In a spray gun's head, two air streams must stay apart where the paint nozzle enters its chamber. This ring closes the gap between them. Distances run rearward from the back of the nozzle's flange.

- Nozzle: a spigot 20.4 mm in diameter and 3 mm long. The ring must stay on it when the nozzle is unscrewed for cleaning.
- Air holes open in the spigot's end face, out to a radius of 9.2 mm, and must stay free.
- Chamber: 23 mm bore from 1.5 to 6.5 mm, with its mouth chamfered to 23.8 mm.
- Pressure: up to 2.5 bar behind the ring, and down to none in front.
- The nozzle turns as it is screwed in, so the ring slides round in the bore.
- Wiped with ketone and ester thinners.
- Quantity: 20,000 a year.

Pressure comes from behind, so the ring is a lip seal that opens rearward: the air itself presses the lip onto the bore. An O-ring would need a groove, and common rubbers swell in these thinners. PTFE does not, and it slides easily as the nozzle turns. The ring is turned from tube in one chucking.

Its bore is 20.32 mm, 0.08 mm under the spigot, so it grips and comes out with the nozzle. Behind the spigot the bore flares to 22 mm and leaves the air holes open. The lip is 23.16 mm across, a light 0.16 mm over the chamber, and tapers to 22.8 mm at its end to enter the chamfer. The body ahead of it is at most 22.4 mm, so only the lip touches. At 5 mm long the ring stops 1.5 mm short of the chamber's floor.

The part in FreeCAD (millimetres):

```python
"""Separator."""

import FreeCAD as App
import Part
from FreeCAD import Vector

CHAMBER_D = 23
NOZZLE_SPIGOT = 20.4
SEPARATOR = [(CHAMBER_D - 0.8, 0), (CHAMBER_D - 0.6, 3), (CHAMBER_D + 0.16, 4.7), (CHAMBER_D - 0.2, 5)]
SEPARATOR_INSIDE = [(NOZZLE_SPIGOT - 0.08, 0), (NOZZLE_SPIGOT - 0.08, 2.8), (CHAMBER_D - 1, 5)]

# The ring's section: up the outside, back down the inside
section = [Vector(d / 2, 0, z) for d, z in SEPARATOR + SEPARATOR_INSIDE[::-1]]

face = Part.Face(Part.makePolygon(section + section[:1]))
result = face.revolve(Vector(0, 0, 0), Vector(0, 0, 1), 360)
Part.show(result)
```
